The stainless skin of a parade lion comes in two halves, and each must hang from the body frame along the opening in the back where the performer's deck lies. Measured from the centre line and the deck's front edge: a bearer tube 40 mm wide is centred 175 mm out, with M6 threads for the deck screws 40, 430 and 610 mm back; the deck is 700 mm long, reaches 230 mm out and lies on top of the part; three thin skin ribs come up from below at 50, 270 and 560 mm, starting 200 mm out; and the skin's edge is 240 mm out. Lower down, four M8 screws fix each half's flank to the frame. Half a skin weighs about 25 kg, and a spectator may add 200 N. The yearly need is 24, for indoor use.

The deck screws are already there, so the simplest hanger is a flat strip clamped between bearer and deck. No extra fastener is needed, and lifting the deck frees this edge of the skin.

The strip is laser-cut from 3 mm stainless 304, the ribs' own metal, so they weld to it without mixed filler. It is 700 mm long like the deck, and 83 mm wide. It covers the bearer from its inner edge at 155 mm and ends at 238 mm, 8 mm past the deck's edge and just short of the skin. That gives each rib 38 mm of weld.

The skin's weight lies farther out than the strip, but the screwed flank cannot swing in, so the pull comes on the strip's outer edge. If one rib had to take everything, 445 N would act 43 mm outside the bearer. That is 19 N m, and 100 mm of strip carries it at 128 MPa, against 210 for 304.

The three holes are 9 mm for M6 screws, so the skin can shift 1.5 mm each way to meet a welded frame.

CAD program (build123d, mm):

```python
"""Coaming, built about its own middle, with +x away from the centre line and +y toward the rear.

DECK_FROM, DECK_TO and DECK_SCREW_YS count from a point 130 mm ahead of the deck's front edge.
"""

from build123d import *

RAIL_X = 175
DECK_FROM = 130
DECK_TO = 830
DECK_SCREW_YS = (170, 560, 740)
COAMING_T = 3
COAMING_FROM = 155
COAMING_TO = 238


def plate(width, length, thickness, holes=(), corner=5):
    """A plate about its middle, standing on z = 0. holes: (x, y, diameter)."""
    with BuildPart() as part:
        with BuildSketch():
            RectangleRounded(width, length, corner)
            for x, y, d in holes:
                with Locations((x, y)):
                    Circle(d / 2, mode=Mode.SUBTRACT)
        extrude(amount=thickness)
    return part.part


middle = (COAMING_FROM + COAMING_TO) / 2

result = plate(COAMING_TO - COAMING_FROM, DECK_TO - DECK_FROM, COAMING_T, [(RAIL_X - middle, y - (DECK_FROM + DECK_TO) / 2, 9) for y in DECK_SCREW_YS])
```
